Our inspection robot has no suspension, so its tyres have to do the springing. Each carries about 9 kg, takes 255 N off a kerb, and is dragged sideways with 85 N when the robot turns on the spot. Floors range from wet tiles to rubble.

The tyre goes on a nylon rim 69.5 mm wide. The rim's seat has a radius of 71 mm at the edges and 71.4 in the middle, where a bead stands 1.2 mm up, 4 mm wide at its foot. The axle is 96 mm above the ground. The hull's side is 49.5 mm inboard of the wheel's middle. Punctures must not stop the machine, and crews replace whole wheels. Four per robot, 160 a year.

No punctures means no air, so the spring is the rubber's own shape: 24 open cells between radii of 73.5 and 86.5 mm, divided by webs 3.3 mm thick that bend under load. The cells' corners are rounded to 2.5 mm, because sharp ones would tear first. How far it gives at 255 N has to be measured.

Natural rubber flexes often without much heat. The tyre is pressed in a segmented mould: four slides form the tread, and two side plates form the bore and half of each cell, so the cells run straight through.

The bore's radius is 70.3 mm, so the tyre is stretched 1 to 1.5% onto the rim before bonding. A groove takes the rim's bead and keeps a sideways drag from walking the tyre off.

It is 72 mm wide. The tread is crowned from 96 mm radius in the middle to 91.5 at the edges, so the shoulders drag less in a turn.

The part in CadQuery (millimetres):

```python
"""Tyre."""

from math import asin, cos, degrees, radians, sin
import cadquery as cq

WHEEL_D = 192
TYRE_W = 72
AXLE_Z = WHEEL_D / 2
TREAD, CARCASS = [(AXLE_Z, 11), (94.5, 24.5), (91.5, TYRE_W / 2)], [(92, 19), (89.5, TYRE_W / 2)]  # crowns as (radius, half width)
CELLS, CELL_R, CELL_WEB, CELL_CORNER = 24, (73.5, 86.5), 3.3, 2.5
TYRE_BORE_R, BEAD_H, BEAD_W = 70.3, 1.2, 4  # the tyre is stretched 1 to 1.5% onto its seat, and a bead on the rim lies in its groove
TREAD_ROWS, LUG_TAPER = 12, 14
LUGS_ON_LINE = [[(-14, 0), (-9, -4.5), (-2.5, -7), (2, 0), (-2.5, 7), (-9, 4.5)], [(21, 0), (23.5, -8), (39, -11), (39, 11), (23.5, 8)]]
LUGS_BESIDE = [[(-0.5, 10), (5.5, 0.6), (18, 0.6), (9.5, 16.5)], [(12.5, 21), (17, 11.5), (39, 23), (39, 37), (26, 32)], [(-15, 19.5), (-3.5, 13), (0.5, 32)],
               [(-39, -3), (-23, -3), (-11, 9), (-25, 12.5), (-39, 6)]]


def bead(r, middle):
    """The bead on a seat of radius r, or the groove for it, from the inner side outward."""
    return [(r, middle - BEAD_W / 2), (r + BEAD_H, middle - BEAD_W / 2 + BEAD_H), (r + BEAD_H, middle + BEAD_W / 2 - BEAD_H), (r, middle + BEAD_W / 2)]


def crowned(crown):
    """The tyre's body under a crown of (radius, half width) steps."""
    bore = [(TYRE_BORE_R, TYRE_W / 2), *bead(TYRE_BORE_R, 0)[::-1], (TYRE_BORE_R, -TYRE_W / 2)]
    section = [(r, -z) for r, z in crown[::-1]] + crown + bore
    return cq.Workplane("XZ").transformed(rotate=(0, 187, 0)).polyline(section).close().revolve(360, (0, 0, 0), (0, 1, 0))


def make_cell(inner, outer, count, web):
    """The opening between two of count parallel-sided webs, centred on x."""

    def corner(r, side):
        angle = side * (radians(180 / count) - asin(web / 2 / r))
        return r * cos(angle), r * sin(angle)

    return (
        cq.Workplane("XY")
        .moveTo(*corner(inner, -1))
        .lineTo(*corner(outer, -1))
        .threePointArc((outer, 0), corner(outer, 1))
        .lineTo(*corner(inner, 1))
        .threePointArc((inner, 0), corner(inner, -1))
        .close()
        .extrude(TYRE_W, both=True)
        .edges("|Z")
        .fillet(CELL_CORNER)
    )


LUG_ROOT = CARCASS[-1][0] - 1.5


def make_lug(corners, middle):
    return (
        cq.Workplane(cq.Plane((LUG_ROOT, 0, 0), (0, 0, 1), (1, 0, 0)))
        .polyline([(u, middle - s) for u, s in corners[::-1]])
        .close()
        .extrude(AXLE_Z - LUG_ROOT + 0.5, taper=LUG_TAPER)
    )


def make_tread_row():
    """The lugs about one mirror line of the zigzag tread."""
    row = cq.Workplane("XY")
    for corners in LUGS_ON_LINE + LUGS_BESIDE + [[(u, -s) for u, s in corners[::-1]] for corners in LUGS_BESIDE]:
        middle = sum(s for _, s in corners) / len(corners)
        row.add(make_lug(corners, middle).rotate((0, 0, 0), (0, 0, 1), degrees(middle / AXLE_Z)))
    return row


row = make_tread_row()
lugs = cq.Workplane("XY")
for k in range(TREAD_ROWS):
    lugs.add(row.rotate((0, 0, 0), (1, 0, 0), 180 * (k % 2)).rotate((0, 0, 0), (0, 0, 1), 360 * k / TREAD_ROWS))

cell = make_cell(*CELL_R, CELLS, CELL_WEB)
cells = cq.Workplane("XY")
for k in range(CELLS):
    cells.add(cell.rotate((0, 0, 0), (0, 0, 1), 360 * k / CELLS))

tyre = crowned(CARCASS).union(lugs).intersect(crowned(TREAD)).cut(cells)

result = tyre
```
